This part carries both coils and the terminals of a mains transformer on the core's centre leg, 19.05 mm (y) by 16 mm (z), in windows 28.6 mm long (x) and 9.5 mm deep; each coil needs 11 x 7.5 mm, 6 mm apart round any insulation, and 0.6 mm insulating walls grip its ends, 27.1 mm apart, and dip 3 mm between the coils. From the leg's centre, five toothed tangs, 5.6 x 0.81 mm and 5.6 mm long, seat at z = 20 mm, at (x, y) = (-14.4, 14.4), (-14.4, -4.8), (-14.4, -14.4) and (14.4, ±14.4), each taking 80 N along z both ways; a 1 mm square pin enters 3.3 mm at (-14.4, 4.8). Covers 32 mm wide inside, rims at z = ±8.2 mm, their side walls cut back 1.1 mm to stand on this part, latch by windows 4.6 to 8.8 mm up at y = ±13.4 mm; coils reach 122 °C; 200,000 yearly.

Heat, mains voltage and pressed-in terminals point to flame-retardant glass-filled nylon, injection moulded. The mould's halves form the bays and the pockets; two slides form the bore and the latches.

The bore is 19.4 x 16.5 mm at its middle and widens outward, with tube walls of 0.95 mm there, thinning to about 0.8 mm at the end flanges. Four flanges make two bays 11.1 mm wide. The middle two are 1 mm thick with a 1 mm groove between them, which takes the insulating walls' barrier. On the open faces they stand 1.8 mm above the coils and give 6.3 mm from coil to coil.

Pockets of 0.75 x 5.52 mm are tighter than the tangs, so the teeth bite. The pin's corners bite into a 1.2 mm round hole. Shelves and lugs, 0.2 mm off the core's faces, pass the 80 N to the core both ways.

Ribs at x = ±16 mm centre the covers. Barbs reaching 16.7 mm hold them, with 0.25 mm of play behind.

CAD program (CadQuery, mm):

```python
"""Bobbin. Four flanges on a tube: one half is built and mirrored, then the rails get their pockets."""

from math import radians, tan
import cadquery as cq

TONGUE = 19.05                        # EI-75 (EI 57) scrapless lamination
LEG = TONGUE / 2                      # the width of outer legs, yokes and windows
CORE_H = 6 * LEG
STACK = 16
FACE = STACK / 2
DRAFT, LEAD_IN, FLARE = 0.5, 0.3, 30
BOBBIN_L = 27.1
BORE_H, BORE_W = TONGUE + 0.35, STACK + 0.5                   # EI bobbin: 0.3 to 1 over the leg
TUBE_H, TUBE_W, TUBE_R = 21.3, 18.4, 1.4
FLANGE_H, FLANGE_W, FLANGE_T, FLANGE_R = 36.7, 37, 0.95, 3
ROOT_R = 0.45                                                 # in the bore and at each flange's root
DIVIDER_T, GROOVE_W = 1, 1                                    # two flanges part the bays
LATCH_PITCH = 26.8                                            # of lugs and barbs
LUG_X, LUG_W, LUG_T, LUG_R = 17.6, 6.4, 1.1, 0.4
LUG_Z = FACE + 0.2                                            # the lugs' underside, and the covers' rim
BARB_X, BARB_W, BARB_FROM, BARB_TO = 16.7, 2.2, 4.6, 8.8      # from and to: off the cover's rim
RIB_X, BARB_WEDGE = 16, 0.1
BARB_PLAY = 0.25                                              # behind each barb, with room for the varnish
RAIL_X, RAIL_L, RAIL_FROM, RAIL_TO = 15.7, 36.4, 13.4, 20     # terminal rails
LEAD_SLOT_W, LEAD_SLOT_FROM = 1.6, 9.8
POCKET_D = 5.8
BAY_W = (BOBBIN_L - GROOVE_W) / 2 - DIVIDER_T - FLANGE_T
BAY_X = (BOBBIN_L - BAY_W) / 2 - FLANGE_T
SHROUD_R = 0.25
TAB_T = 0.81
TANG_W = 5.6
GRIP_W, GRIP_T = 0.08, 0.06           # the pocket is this much tighter than the tang's plain part
TAB_X, TAB_PITCH = 14.4, 9.6
OUTER, INNER = 1.5 * TAB_PITCH, 0.5 * TAB_PITCH
TABS = [(-TAB_X, OUTER),              # common
        (-TAB_X, -INNER),             # 230 V, capped while it is not in use
        (-TAB_X, -OUTER),             # 265 V
        (TAB_X, -OUTER),              # 24 V
        (TAB_X, OUTER)]               # 24 V return
SPARE_POCKETS = [(TAB_X, -INNER), (TAB_X, INNER)]             # they core out the rail
PIN_AT = (-TAB_X, INNER)                                      # joins the primary's start to the fuse
PIN_HOLE = 1.2
PIN_IN = 3.3


def drafted_section(height, width, radius):
    """A section across the coil's axis that narrows to both sides of the parting plane."""
    edge = height / 2 - width / 2 * tan(radians(DRAFT))
    points = [(height / 2, 0), (edge, width / 2), (-edge, width / 2),
              (-height / 2, 0), (-edge, -width / 2), (edge, -width / 2), (height / 2, 0)]
    return cq.Sketch().polygon(points).vertices(">Y or <Y").fillet(radius).reset()


def room_between_flanges(width):
    """It widens to both sides of the parting plane, and is rounded where the flanges meet the tube."""
    top = width / 2 + RAIL_TO * tan(radians(DRAFT))
    tube = (cq.Workplane("YZ", origin=(-width, 0, 0))
            .placeSketch(drafted_section(TUBE_H, TUBE_W, TUBE_R))
            .extrude(2 * width))
    return (cq.Workplane("XZ", origin=(0, CORE_H / 2, 0))
            .polyline([(-width / 2, 0), (width / 2, 0), (top, RAIL_TO), (-top, RAIL_TO)]).close()
            .extrude(CORE_H)
            .cut(tube)
            .edges(cq.selectors.BoxSelector((-width, -TUBE_H / 2, 0), (width, TUBE_H / 2, TUBE_W)))
            .edges("not |X")
            .fillet(ROOT_R)
            .mirror("XY", union=True))


def flared_bore(x, z, height, width, length, angle):
    """A rounded bore along the coil's axis that widens toward its mouth."""
    grow = length * tan(radians(angle))
    inside = cq.Sketch().rect(height, width).vertices().fillet(ROOT_R).reset()
    mouth = (cq.Sketch().rect(height + 2 * grow, width + 2 * grow)
             .vertices().fillet(ROOT_R + grow).reset())
    return (cq.Workplane("YZ", origin=(x, 0, z))
            .placeSketch(inside, mouth.moved(cq.Location(cq.Vector(0, 0, length))))
            .loft())


end, lug_z, shelf_l = BOBBIN_L / 2, LUG_Z + LUG_T / 2, LATCH_PITCH + LUG_W
bobbin = (cq.Workplane("YZ")
          .placeSketch(drafted_section(FLANGE_H, FLANGE_W, FLANGE_R))
          .extrude(end)
          .faces(">X").edges().fillet(SHROUD_R))

# Terminal rail, on a stem that leaves room for the shrouds
for length, low in (RAIL_L, RAIL_FROM), (shelf_l, lug_z):
    bobbin = bobbin.union(cq.Workplane("YZ", origin=(end - FLANGE_T, 0, (low + RAIL_TO) / 2))
                          .rect(length, RAIL_TO - low)
                          .extrude(RAIL_X - end + FLANGE_T))

# Winding bay and groove, which leave the tube
for x, width in (BAY_X, BAY_W), (0, GROOVE_W):
    bobbin = bobbin.cut(room_between_flanges(width).translate((x, 0, 0)))

# Two lugs on the core's front face
# A shelf on its back face carries the rail and keeps the leads off the core
narrowing = 2 * (LUG_X - end) * tan(radians(DRAFT))
for y, z, length in ((-LATCH_PITCH / 2, -lug_z, LUG_W),
                     (LATCH_PITCH / 2, -lug_z, LUG_W),
                     (0, lug_z, shelf_l)):
    bobbin = bobbin.union(cq.Workplane("YZ", origin=(end, y, z))
                          .rect(length, LUG_T)
                          .workplane(offset=LUG_X - end)
                          .rect(length - narrowing, LUG_T - narrowing)
                          .loft())
bobbin = bobbin.faces(">X").edges().fillet(LUG_R)

# Bore, widening toward its mouth, with a lead-in for the core's leg
bobbin = (bobbin
          .cut(flared_bore(0, 0, BORE_H, BORE_W, LUG_X, DRAFT))
          .cut(flared_bore(end - 2 * LEAD_IN, -LEAD_IN / 2, BORE_H, BORE_W - LEAD_IN,
                           2 * LEAD_IN, FLARE)))

# Latches for both covers: a rib that centres the wall, then a barb with a ramp to go on
catch = LUG_Z + BARB_FROM + BARB_PLAY
latch = (cq.Workplane("XZ", origin=(0, BARB_W / 2, 0))
         .polyline([(end, lug_z), (RIB_X, lug_z), (RIB_X, catch), (BARB_X, catch + BARB_WEDGE),
                    (RAIL_X, LUG_Z + BARB_TO), (end, FLANGE_W / 2)]).close()
         .extrude(BARB_W))
for y in (-LATCH_PITCH / 2, LATCH_PITCH / 2):
    bobbin = (bobbin
              .union(latch.translate((0, y, 0)))
              .union(latch.mirror("XY").translate((0, y, 0))))

# Slots in which the leads climb clear of the windings' sides
lead_slots = (cq.Workplane("XY", origin=(0, 0, LEAD_SLOT_FROM))
              .pushPoints([(TAB_X, -TAB_PITCH), (TAB_X, 0), (TAB_X, TAB_PITCH)])
              .rect(LEG, LEAD_SLOT_W)
              .extrude(RAIL_TO - LEAD_SLOT_FROM, taper=-DRAFT))
bobbin = bobbin.cut(lead_slots).mirror("YZ", union=True)

# Pockets for the tabs and the pin, with chamfered mouths
pockets = (cq.Workplane("XY", origin=(0, 0, RAIL_TO))
           .pushPoints(TABS + SPARE_POCKETS)
           .rect(TAB_T - GRIP_T, TANG_W - GRIP_W)
           .extrude(-POCKET_D))
pin_hole = (cq.Workplane("XY", origin=(*PIN_AT, RAIL_TO))
            .circle(PIN_HOLE / 2)
            .extrude(-PIN_IN))
bobbin = (bobbin.cut(pockets).cut(pin_hole)
          .faces(">Z").edges("|Y or %CIRCLE")
          .filter(lambda edge: edge.Length() < TANG_W)
          .chamfer(LEAD_IN))

result = bobbin
```
